The fixed body of a robot's largest joint, two an arm and 400 a year, ties link, motor and gear together; heights run from the link's seat toward the output. The link has a 135 mm bore above its seat and 113 mm below, twelve M5 threads on a 123 mm circle and a slot for a 6 mm pin at 59.6 mm radius, and splash must stay out. The body holds a 100 mm stator (core −26 to −3, windings 5 mm longer each way), a 25 × 37 × 7 bearing from −0.5 that takes thrust both ways, a 32 mm seal from 7.5 and a 110 mm gear ring from 12 (sixteen M5 on 100 mm); a cover closes it at −33 (four M3 on 106 mm). Opposite the pin it must stop the output at ±163° against 400 Nm, in a 342° track of 62.8 mm radius, open to a 115 mm bore, from 10 to 16.5; at the arm's second joint the track is 326° and stops the output at ±155°.

The first joint's track of 342° less 326° of travel leaves 16° for a stop, and so does the second's 326° less 310°. I make it a lug in one piece with the housing. It enters the track by 6 mm, with a flat about 3 mm wide, so 400 Nm presses it with roughly 365 MPa. That is below the yield of 7075-T6; a harder hit dents the face first.

The barrel is 112 mm outside. It fits the link's bore and leaves 6 mm round the stator for the cover's M3 threads. The flange fills the 135 mm bore and has an O-ring groove.

The bearing sits between a shoulder and a snap ring, which takes thrust both ways. In front of it come the seal's seat and a 4 mm deep pilot for the gear ring.

A 5 mm deep groove clears the windings. Its floor has 2 mm corner radii, which keep metal under the gear's screw holes.

The housing is turned in two chuckings, the lug is milled from a turned ring, and holes are drilled from both ends.

The part in CadQuery (millimetres):

```python
"""Motor housing 32. Its z = 0 is the seam, 14 mm above the link's seat, so a height above the seat is z + 14."""

import math
import cadquery as cq

MOUTH_L = 14
FLANGE_Z = -5
GEAR_SCREWS = 16
FRONT_BEARING = (25, 37, 7)
RACE_GRIP = 0.015
SNAP_RING = (38.2, 34.6, 0.7)
SNAP_LAND = 1.3
SHAFT_SEAL = (25, 32, 4)
STOP_PIN_GRIP = 0.02
STOP_REACH = 6
TRACK_R = 2
STOP_TOP = FLANGE_Z + 1 + STOP_REACH
PITCH = {3: 0.5, 4: 0.7, 5: 0.8, 6: 1, 8: 1.25, 16: 1.5, 20: 1}
CLEARANCE = {3: 3.4, 4: 4.5, 5: 5.5, 6: 6.6, 8: 9}
HEAD = {3: 5.5, 4: 7, 5: 8.5, 6: 10, 8: 13}

d = 142  # of the links at the seam
mount = (5, 123, 12)  # thread, pitch circle, count
gear_d = 110
gear_screw = (5, 100)  # thread, pitch circle
gear_z = -2
stator_d, stator_l = 100, 33  # diameter, length over the end turns
stop_d, stop_r = 6, 59.6  # diameter of the pin, its radius from the axis
lug = 16  # degrees that the stop lug takes up, opposite the pin

mouth_d = d - 7
housing_d = stator_d + 12
wall_z = gear_z - 9
front_bearing_z = gear_z - 12.5
snap_z = front_bearing_z - SNAP_RING[2]
core_z = wall_z - 6
rear_z = wall_z - 3 - stator_l

HOUSING_BOSS_D = 42
WINDING_R = 2
O_RING_SUNK = 1.2
O_RING_Z = 2.2 - MOUTH_L


def chamfered(profile):
    """(radius, z) corners of a profile of (diameter, z) or (diameter, z, chamfer)."""
    points = [cq.Vector(p[0] / 2, p[1]) for p in profile]
    result = []
    for k, (corner, given) in enumerate(zip(points, profile)):
        neighbours = (points[k - 1], points[(k + 1) % len(points)])
        result += [corner + (n - corner).normalized() * given[2] for n in neighbours] if len(given) > 2 else [corner]
    return [(p.x, p.y) for p in result]


def turned(profile):
    return cq.Workplane("XZ").polyline(chamfered(profile)).close().revolve(360, (0, 0, 0), (0, 1, 0))


def tapped_hole(thread, depth):
    """Tool for a blind tapped hole, with its z out of the metal."""
    drill_d, drill_depth = thread - PITCH[thread], depth + 2 * PITCH[thread]
    tip = drill_depth + drill_d / 2 / math.tan(math.radians(70))
    return turned([(0, 0.5), (thread, 0.5), (thread, -depth), (drill_d, -depth), (drill_d, -drill_depth), (0, -tip)]).val()


def stop_lug():
    """It is one with the housing. A hard hit dents its flat face and the track's end, and shears neither."""
    inner, outer = gear_d / 2 + 1, stop_r + stop_d / 2
    c, s = math.cos(math.radians(lug / 2)), math.sin(math.radians(lug / 2))
    return (
        cq.Workplane("XY", origin=(0, 0, FLANGE_Z))
        .moveTo(-inner * c, -inner * s)
        .threePointArc((-inner, 0), (-inner * c, inner * s))
        .lineTo(-outer * c, outer * s)
        .threePointArc((-outer, 0), (-outer * c, -outer * s))
        .close()
        .extrude(STOP_TOP - FLANGE_Z)
        .edges("|Z").edges("<X").fillet(TRACK_R)
    )


def motor_housing_profile():
    """Stator bore, seal seat, the circular spline's pilot, and the flange with its O-ring groove.
    The front bearing lies between a shoulder and a retaining ring, and takes the wave generator's thrust both ways."""
    flange, groove = mouth_d - 0.04, mouth_d - 2 * O_RING_SUNK
    seal_z, bearing_z, seat = gear_z - 4.5, front_bearing_z + FRONT_BEARING[2], FRONT_BEARING[1] - RACE_GRIP
    return [
        (housing_d, rear_z, 0.5), (housing_d, -MOUTH_L),
        (flange, -MOUTH_L, 0.4), (flange, O_RING_Z - 1), (groove, O_RING_Z - 1),
        (groove, O_RING_Z + 1), (flange, O_RING_Z + 1), (flange, FLANGE_Z, 0.3),
        (gear_d + 3, FLANGE_Z), (gear_d + 3, STOP_TOP), (gear_d + 0.03, STOP_TOP, 0.4), (gear_d + 0.03, gear_z),
        (SHAFT_SEAL[1], gear_z, 0.4), (SHAFT_SEAL[1], seal_z), (30, seal_z), (30, bearing_z), (seat, bearing_z),
        (seat, front_bearing_z), (SNAP_RING[0], front_bearing_z), (SNAP_RING[0], snap_z), (seat, snap_z),
        (seat, snap_z - SNAP_LAND, 0.3), (stator_d - 3, snap_z - SNAP_LAND), (stator_d - 3, core_z),
        (stator_d + 0.05, core_z), (stator_d + 0.05, rear_z, 0.4),
    ]


def winding_room():
    """The groove for the stator's end turns.
    The gear's screw holes end beside the groove, and its round corners leave metal under them."""
    outer, low, high = stator_d - 3.4, snap_z - SNAP_LAND, wall_z - 0.5
    ring = turned([(HOUSING_BOSS_D, low), (outer, low), (outer, high), (HOUSING_BOSS_D, high)])
    return ring.faces(">Z").edges().fillet(WINDING_R)


body = turned(motor_housing_profile()).cut(winding_room()).union(stop_lug())

# Mounting screws and stop pin, through the flange
flange_face = cq.Workplane("XY", origin=(0, 0, FLANGE_Z))
thread, pcd, count = mount
body = (
    body.copyWorkplane(flange_face)
    .polarArray(pcd / 2, 180 / count, 360, count)
    .cboreHole(CLEARANCE[thread], HEAD[thread] + 0.5, thread + 0.2)
)
body = body.copyWorkplane(flange_face).pushPoints([(stop_r, 0)]).hole(stop_d - STOP_PIN_GRIP)

# Tapped holes for the gear's screws
thread, pcd = gear_screw
gear_tap = tapped_hole(thread, thread + 2.5)
body = body.cut(
    cq.Workplane("XY", origin=(0, 0, gear_z))
    .polarArray(pcd / 2, 0, 360, GEAR_SCREWS)
    .eachpoint(lambda loc: gear_tap.moved(loc), True)
)

# Tapped holes in the rear
rear_tap = tapped_hole(3, 6)
body = body.cut(
    cq.Workplane(cq.Plane((0, 0, rear_z), (1, 0, 0), (0, 0, -1)))
    .polarArray((stator_d + 6) / 2, 0, 360, 4)
    .eachpoint(lambda loc: rear_tap.moved(loc), True)
)

result = body
```
